Front half of an electronic pipette's handle, for either hand. Stations run from the top of the head, heights forward from the seam, in mm.
- Thumb: pushes toward the tip at about station 72, with up to 15 N.
- Rear shell: has a rebate 0.95 inside the outline, down to height -1.7. Its four 2.2 screws come at stations 17 and 37, 13 either side.
- Board: front face at height 5; screws at station 66.3, 10 either side.
- Display and rubber keys: seat at height 12.5, stations 3 to 53.5; the keys reach the board.
- Bezel: 32.6 across, glued into the same seat over both; the stub of its gate points at the deck at station 3.75.
- Display's connector: a strip 2 x 14 at station 9, through the deck to the board.
- Oval keys, lengthwise: 12.6 x 9.2 at station 62; 13.2 x 6.8 at 53.3, 11.3 either side.
- Drive: 2.4 flange at station 96, pushed headward with 15 N; barrel 20.1 across at the flange, 19 at station 142.
- Closing ring: bore 23.05 at station 139.3, narrowing 0.5 per mm.
- Wiped with 70% ethanol; 5,000 a year.

The shell carries the thumb, the keys and the display, and closes on a drive that is pushed upward. At 5,000 a year a mould pays for this shape, so it is injection moulded in PC-ABS with walls near 2 mm.

A ledge rises to about 37 mm from the seam, so the thumb pushes on a face and need not rely on grip. A 1.5 mm deck carries the display and is open under the rubber keys. Each hard key runs in a sleeve with about 0.2 mm of play.

Six bosses, 4.4 mm across, end at height 5 and so set the board's position. Their 1.9 mm holes suit the 2.2 mm screws. A lip 0.94 mm thick enters the rear shell's rebate and keeps the edges in line.

Ribs stand on both sides of the drive's flange. At the lower end the handle is 25 mm across, which leaves 3 mm a side over the barrel. A boss does not fit there, so a half cone takes the ring.

The model, in build123d:

```python
"""Front shell."""

import math
from functools import cache
from itertools import accumulate
from build123d import *

FORM = [(-2, 17.3, 15, 4.5, 20, 3.2), (7, 18.7, 16.8, 4.5, 23, 3.2), (17, 19.1, 17.5, 4.5, 24, 3.2), (28, 18.8, 17.8, 4.4, 24, 3.2),
        (39, 18.2, 18, 4, 24, 3), (49, 17.5, 17.8, 3.3, 23.8, 2.9), (56.5, 17.1, 17, 2.9, 23.7, 2.8), (63, 16.8, 18.5, 2.7, 23.6, 2.7),
        (68, 16.5, 21.5, 2.4, 23.5, 2.7), (71.7, 16.3, 27, 2.2, 23.5, 2.6), (73.8, 16.2, 33.5, 2, 23.5, 2.6), (76, 16.1, 38, 1.9, 23.5, 2.6),
        (79.3, 16, 36.5, 1.9, 23.5, 2.6), (83.5, 15.8, 31, 2, 23.5, 2.5), (91, 15.4, 25, 2.1, 23.5, 2.5), (101, 14.9, 20.5, 2.2, 22.5, 2.4),
        (113, 14.2, 17, 2.2, 20.5, 2.3), (126, 13.4, 14.5, 2.1, 16.5, 2.1), (139, 12.5, 12.5, 2, 12.5, 2)]
HANDLE_X, WALL, SEAM, DRAFT = FORM[-1][0], 2, 0.2, 1.5
HEAD_R, HEAD_EDGE = 75, 4
VESTIGE = 0.6
NECK_X = 142
NECK_D = 21.7
NECK_SLOPE = 0.25
RING_THREAD = 19
SADDLE_X = 107
RIB_T = 1.4
BEZEL = [(3, 0), (3.4, 7), (4.6, 13), (7, 15.5), (13, 16.2), (22, 16.3), (31, 15.5), (39, 13.2), (46, 9.5), (51.3, 4.8), (53.5, 0)]
START_X, START, EJECT_X, EJECT_Y, EJECT = 62, (6.3, 4.6), 53.3, 11.3, (6.6, 3.4)
DECK_H = 12.5
DECK_T = 1.5
PLAY = 0.2
MAT_X = 32.4
MAT_RIM = 0.9
BOARD_H = 4
BOARD_T = 1
SWITCH_H = 1.9
KEY_PLAY = 0.3
EAR_T = 1
BOARD_TOP = BOARD_H + BOARD_T
KEY_H = BOARD_TOP + SWITCH_H
SHELL_SCREWS = [(x, y) for x in (17, 37) for y in (-13, 13)]
BOARD_SCREWS = [(66.3, -10), (66.3, 10)]
BOSS_D = 4.4
PILOT_D = 1.8
STRIP_X = 9
FRAME_X = 96
FLANGE_T = 2.4
BARREL_R = 10.05
UP = (Align.CENTER, Align.CENTER, Align.MIN)
CUT, KEEP = Mode.SUBTRACT, Mode.INTERSECT


def level(z):
    return Plane.XY.offset(z)


def mirrored(half):
    """A whole outline from the points of its +y half."""
    return half + [(x, -y) for x, y in reversed(half) if y]


def pins(places, d, z0, z1, taper=0, mode=Mode.ADD):
    """Round bosses or holes of diameter d at z0, which narrow by taper toward z1."""
    with BuildSketch(level(z0)) as circles:
        with Locations(*places):
            Circle(d / 2)
    return extrude(circles.sketch, abs(z1 - z0), dir=(0, 0, math.copysign(1, z1 - z0)), taper=taper, mode=mode)


def blocks(places, length, width, z0, z1, taper=0, mode=Mode.ADD):
    """Ribs or pockets of length x width at z0, which narrow by taper toward z1."""
    with BuildSketch(level(z0)) as rectangles:
        with Locations(*places):
            Rectangle(length, width)
    return extrude(rectangles.sketch, abs(z1 - z0), dir=(0, 0, math.copysign(1, z1 - z0)), taper=taper, mode=mode)


def oval(x, y, axes, grow, z0, z1, draft=1.2):
    """An elliptic prism with draft toward z1."""
    return Solid.make_loft([Wire(Edge.make_ellipse(axes[0] + g, axes[1] + g, Plane((x, y, z)))) for z, g in ((z0, grow), (z1, grow - math.radians(draft) * abs(z1 - z0)))])


def arch(half, height, n, lean=0):
    """Points of half a superellipse: n = 2 is round, 4 nearly square."""
    rays = [(math.cos(k * math.pi / 12), math.sin(k * math.pi / 12)) for k in range(13)]
    unit = [(c / (r := (abs(c) ** n + abs(s) ** n) ** (1 / n)), s / r) for c, s in rays]
    return [((half - lean * height * s) * c, height * s) for c, s in unit]


@cache
def stations(side):
    """FORM eased into a smooth run of close rows: station, half width, depth, fullness."""
    rows = [(x, w, *(rest[:2] if side == "front" else rest[2:])) for x, w, *rest in FORM]
    for _ in range(4):
        mids = [tuple((p + q) / 2 for p, q in zip(a, b)) for a, b in zip(rows, rows[1:])]
        eased = [tuple((p + 6 * q + r) / 8 for p, q, r in zip(a, b, c)) for a, b, c in zip(rows, rows[1:], rows[2:])] + [rows[-1]]
        rows = [rows[0], *(row for pair in zip(mids, eased) for row in pair)]
    return rows


@cache
def half_body(side, inset=0):
    """The front or back half of the handle, from z = SEAM up. With an inset: the room inside, which reaches below the seam."""
    rows, base, lean, sections = stations(side), SEAM - inset / 2, math.tan(math.radians(DRAFT)), []
    for x, _, _, n in rows[::8]:
        w, h = (min(r[i] - math.sqrt(inset ** 2 - (r[0] - x) ** 2) for r in rows if abs(r[0] - x) <= inset) for i in (1, 2))
        points = [Vector(x, y, base + z) for y, z in arch(w, h - base, n, lean)]
        ends = [Vector(0, -lean, way) * (h - base) * math.pi / 12 for way in (1, -1)]
        sections.append(Wire([Edge.make_spline(points, ends, parameters=list(range(13)), scale=False), Edge.make_line(points[-1], points[0])]))
    with BuildPart() as body:
        add(Solid.make_loft(sections))
        with BuildSketch():
            with Locations((HEAD_R, 0)):
                Circle(HEAD_R - inset)
            split(bisect_by=Plane.XZ)
            split(bisect_by=Plane.YZ.offset(HANDLE_X - inset if inset else NECK_X), keep=Keep.BOTTOM)
        revolve(axis=Axis.X, mode=KEEP)
        fillet([e for e in body.edges() if e.bounding_box().max.X < 10 and e.bounding_box().max.Z > 10], HEAD_EDGE - inset)
    return body.part


def rim(outer, inner, end):
    """Strips between two insets from the seam's outline: along both sides, longer by end rows at either end, and across the head."""
    rows = [r for r in stations("front")[::16] if 8 < r[0] < 130]
    rows = [stations("front")[16 - end], *rows[1:], stations("front")[-7 + end]]
    with BuildSketch() as head:
        with Locations((HEAD_R, 0)):
            Circle(HEAD_R - outer)
            Circle(HEAD_R - inner, mode=CUT)
        Rectangle(20, 22 + end, mode=KEEP)
    with BuildSketch() as strips:
        with BuildLine():
            a, b = (Spline([(r[0], r[1] - inset) for r in rows]) for inset in (outer, inner))
            Line(a @ 0, b @ 0)
            Line(a @ 1, b @ 1)
        make_face()
        mirror(about=Plane.XZ)
        add(head.sketch)
    return strips.sketch


def loop(points, run):
    """A smooth closed curve, which passes the points at the parameters run."""
    way = (points[1] - points[-1]) / (run[1] + run[-1] - run[-2])
    return Wire(Edge.make_spline(points + points[:1], [way, way], parameters=run, scale=False))


def shield(grow, z0, z1, draft=1):
    """The bezel's outline as a prism from z0, which narrows toward z1 by the draft."""
    points = [Vector(p) for p in mirrored(BEZEL)]
    outward = [Vector(0, 0, 1).cross(points[(k + 1) % len(points)] - points[k - 1]).normalized() for k in range(len(points))]
    run = list(accumulate((b - a).length for a, b in zip(points, points[1:] + points[:1])))
    return Solid.make_loft([loop([p + n * g + (0, 0, z) for p, n in zip(points, outward)], [0, *run])
                            for z, g in ((z0, grow), (z1, grow - abs(z1 - z0) * math.radians(draft)))])


def neck_r(x):
    return NECK_D / 2 + NECK_SLOPE * (NECK_X - x)


def shell(side, room):
    """A half shell round its room. Ribs take the drive's flange; a saddle and the neck close on its barrel."""
    gap = 7.5 if side == "rear" else -1  # the front's two blocks overlap into one saddle; the rear's stand apart
    with BuildPart() as ribbed:
        add(room)
        blocks([(x, y) for x in (FRAME_X - 0.7, FRAME_X + FLANGE_T + 0.7) for y in (-14, 14)], RIB_T, 6, 20, SEAM, taper=0.5, mode=CUT)
        blocks([(SADDLE_X, way * (gap + 8)) for way in (-1, 1)], RIB_T, 16, 20, SEAM, taper=0.5, mode=CUT)
    with BuildPart(Plane.YZ.offset(HANDLE_X)) as neck:  # the ring wedges on it
        Cone(neck_r(HANDLE_X), neck_r(NECK_X), NECK_X - HANDLE_X, align=UP)
        split(bisect_by=level(SEAM))
    with BuildPart() as part:
        add(half_body(side))
        add(neck.part)
        add(ribbed.part, mode=CUT)
        with Locations(Plane.YZ.offset(FRAME_X)):
            Cone(BARREL_R, RING_THREAD / 2, NECK_X - FRAME_X, align=UP, mode=CUT)
    return part.part


def key_ovals(*sizes):
    return [oval(x, y, axes, *sizes) for x, y, axes in ((START_X, 0, START), (EJECT_X, -EJECT_Y, EJECT), (EJECT_X, EJECT_Y, EJECT))]


with BuildPart() as room:  # deck, key sleeves and bosses
    add(half_body("front", WALL))
    add(shield(2, 20, DECK_H - DECK_T), mode=CUT)
    add(key_ovals(2.2, 30, KEY_H + EAR_T + KEY_PLAY, 2), mode=CUT)
    for places, top in ((SHELL_SCREWS, DECK_H), (BOARD_SCREWS, 20)):
        pins(places, BOSS_D, BOARD_TOP, top, taper=-1, mode=CUT)
        blocks([(x, math.copysign(abs(y) + 4, y)) for x, y in places], 1.5, 5, top, BOARD_TOP + 0.5, taper=0.8, mode=CUT)
    blocks([(STRIP_X, 0)], 4.8, 16.8, DECK_H, BOARD_TOP + 0.4, taper=0.5, mode=CUT)  # sleeve for the display's strip
with BuildPart() as opening:  # under the mat's keys
    add(shield(-MAT_RIM - 0.05, 9, 14, 0))
    split(bisect_by=Plane.YZ.offset(MAT_X + RIB_T))
    pins(SHELL_SCREWS, BOSS_D + 0.8, 9, DECK_H - 0.6, mode=CUT)
with BuildPart() as part:
    add(shell("front", room.part))
    extrude(rim(1.02, 1.96, 0).moved(Pos(0, 0, SEAM)), 1.8, dir=(0, 0, -1))  # lip
    add(shield(0.3, 22, DECK_H), mode=CUT)
    blocks([(BEZEL[0][0] + 0.75, 0)], 1.6, 3.2, DECK_H, DECK_H - VESTIGE, taper=DRAFT, mode=CUT)  # pocket under the bezel's gate
    add(opening.part, mode=CUT)
    blocks([(STRIP_X, 0)], 2.25, 14.25, DECK_H, BOARD_TOP, taper=-0.5, mode=CUT)
    add(key_ovals(PLAY, BOARD_TOP, 30), mode=CUT)
    pins(SHELL_SCREWS + BOARD_SCREWS, PILOT_D + 0.1, BOARD_TOP, DECK_H - 1.3, taper=0.8, mode=CUT)

result = part.part
```
